Design the thigh-side half of a hip hinge for a child's leg brace; 60 a year. One design should serve both hips.

Datum: the pivot, with y = 0 in the middle of the mating eye; x runs to the rear, y to the wearer's right and z up.

1. The upper link has a fan 8 mm thick and 23.5 mm in radius. When the wearer stands, its tang leans back 14 degrees. The fan's front edge is square to that tang; its rear edge stands 33 degrees above square.
2. Stop the upper link after 90 degrees of flexion and 48 of extension, with 12 N m at either end.
3. The pivot is a 5.92 mm sleeve. A 0.5 mm thrust washer lies on one side of the fan; a shim and spring take 0.95 mm on the other, which is the +y side at both hips.
4. A cheek plate 3.42 mm thick closes that side. Its M4 × 10 screws are at (1, −18) and (12, −13.5).
5. Below, a thigh shell has a socket 24.4 × 6.4 mm from 36 to 78.4 mm under the pivot, its bottom corners rounded to 9 mm, its inner face 3 mm and its outer face 3.4 mm from y = 0, with M4 screws at 60 and 70.

Both stops and the pivot have to agree with each other, so I cut them in one piece and one set-up: milled 6061-T6, with the back done in a second.

The head is a fan of 25.5 mm radius and 12.95 mm thick. A pocket of 24 mm radius leaves a 3.5 mm cheek and lets the upper fan sink in. The pocket's front wall stops flexion and the fan's rear edge, 29 degrees below square, stops extension. There 12 N m at a mean radius of 16 mm is 750 N, on about 12 × 8 mm: 8 MPa.

The second cheek is a separate plate, because the hinge is stacked from that side. The link's threads for its screws are 9 mm deep, for 6.6 mm of screw.

The tang is 24 × 6 mm and 78 mm long, so 42 mm sits in the shell. At a hole 12 N m on 572 mm³ gives 21 MPa. The holes at 60 and 70 are tapped; three clear holes lie above them. Being centred, the tang suits either hip.

The part in FreeCAD (millimetres):

```python
"""Lower hip link."""

import math
import FreeCAD as App
import Part
from FreeCAD import Vector

BAND_LEAN = 14  # the upper link's tang leans back so far when the wearer stands
HIP_FLEXION = 90  # enough to sit; the stop lies inside the lower fan
M4 = 4
M4_CLEAR = 4.5
CUTTER_R = 1.7  # milled inside corners
PIVOT_D = 6
THRUST_T = 0.5
SHIM_T = 0.3
LOWER_FAN_R = 25.5
EYE_R = 8
FAN_T = 8
FAN_CORNER = 1.5
TANG_ROOT = 3
HIP_DISC_FITTED = 0.65
FORK_FACE, HIP_CHEEK_T = -8, 3.42
POCKET_FLOOR, CHEEK_SEAT = -FAN_T / 2 - THRUST_T, FAN_T / 2 + SHIM_T + HIP_DISC_FITTED
POCKET_R, POCKET_HUB, POCKET_MOUTH = 24, 10, 20  # the upper fan sinks into the lower one; the rim stands back so many degrees for the tang
FORK_T = CHEEK_SEAT + HIP_CHEEK_T - FORK_FACE
LOWER_FAN, UPPER_FAN = (3, 29), (0, 33)  # the front and the rear edge stand back so far from square to the tang
TANG_W, TANG_T, TANG_PITCH, TANG_END = 24, 6, 10, 9
LOWER_TANG, LOWER_HOLE, LOWER_HOLES = 78, 30, 5  # lengths from the pivot
LOWER_ROW = [LOWER_HOLE + k * TANG_PITCH for k in range(LOWER_HOLES)]
LOWER_SET = LOWER_ROW[-2:]
CHEEK_SCREWS, CHEEK_HOLE_DEPTH = [(1, -18), (12, -13.5)], 9

ORIGIN, X_AXIS, Z_AXIS = Vector(0, 0, 0), Vector(1, 0, 0), Vector(0, 0, 1)


def side(y, shape):
    """Stand a plate up, seen from the left: its x is x, its y is z, and it goes from that y toward -y."""
    return shape.rotated(ORIGIN, X_AXIS, 90).translated(Vector(0, y, 0))


def perforate(y, depth, d, places):
    """Holes along y, from that face toward +y (a negative depth: toward -y)."""
    return [Part.makeCylinder(d / 2, abs(depth), Vector(x, y, z), Vector(0, math.copysign(1, depth), 0)) for x, z in places]


def fan(way, r, front, rear, thickness):
    """way: -1 below the pivot, 1 above."""
    start = rear if way > 0 else front - 180
    sector = Part.makeCylinder(r, thickness, ORIGIN, Z_AXIS, 180 - front - rear)
    return sector.rotated(ORIGIN, Z_AXIS, start)


def upright_edges(shape):
    return [e for e in shape.Edges if e.BoundBox.ZLength > 1]


def tang(length, thickness):
    bar = Part.makeBox(TANG_W, length - 2 * EYE_R, thickness, Vector(-TANG_W / 2, -length, 0))
    return bar.makeFillet(TANG_END, [e for e in upright_edges(bar) if e.CenterOfMass.y < -length + 0.01])


def at_radius(shape, r):
    """The upright edges at that distance from the pivot, sorted by x."""
    edges = [e for e in upright_edges(shape) if abs(math.hypot(e.CenterOfMass.x, e.CenterOfMass.y) - r) < 0.01]
    return sorted(edges, key=lambda e: e.CenterOfMass.x)


def link_plate(r, edges, thickness, length=0):
    """A fan with its eye and, given a length, its tang."""
    eye = Part.makeCylinder(EYE_R, thickness).rotated(ORIGIN, Z_AXIS, -90)  # the seam lies inside the fan
    plate = fan(-1, r, *edges, thickness).fuse(eye).removeSplitter()
    plate = plate.makeFillet(CUTTER_R, at_radius(plate, EYE_R))
    plate = plate.makeFillet(FAN_CORNER, at_radius(plate, r))
    if length:
        plate = plate.fuse(tang(length, thickness)).removeSplitter()
        plate = plate.makeFillet(TANG_ROOT, at_radius(plate, r)[1:-1])
    return plate


def hip_pocket(depth):
    """Room for the upper fan. Its front wall stops flexion, the fan's rear edge extension"""
    stop = HIP_FLEXION - UPPER_FAN[0] - BAND_LEAN
    mouth = fan(1, LOWER_FAN_R + 1, -POCKET_MOUTH, -LOWER_FAN[1], depth)
    sweep = fan(-1, POCKET_R, 0, 180 - stop, depth)
    sweep = sweep.makeFillet(CUTTER_R, at_radius(sweep, POCKET_R)[-1:])
    hub = Part.makeCylinder(POCKET_HUB, depth)
    return mouth.fuse(sweep).fuse(hub).removeSplitter()


part = side(CHEEK_SEAT, link_plate(LOWER_FAN_R, LOWER_FAN, CHEEK_SEAT - FORK_FACE))
part = part.fuse(side(TANG_T / 2, link_plate(LOWER_FAN_R, LOWER_FAN, TANG_T, LOWER_TANG))).removeSplitter()
part = part.cut(side(CHEEK_SEAT, hip_pocket(CHEEK_SEAT - POCKET_FLOOR)))

holes = perforate(FORK_FACE, FORK_T, PIVOT_D, [(0, 0)])
holes += perforate(CHEEK_SEAT, -CHEEK_HOLE_DEPTH, M4, CHEEK_SCREWS)
for z in LOWER_ROW:
    holes += perforate(-TANG_T / 2, TANG_T, M4 if z in LOWER_SET else M4_CLEAR, [(0, -z)])
for hole in holes:
    part = part.cut(hole)

result = part.removeSplitter()
Part.show(result)
```
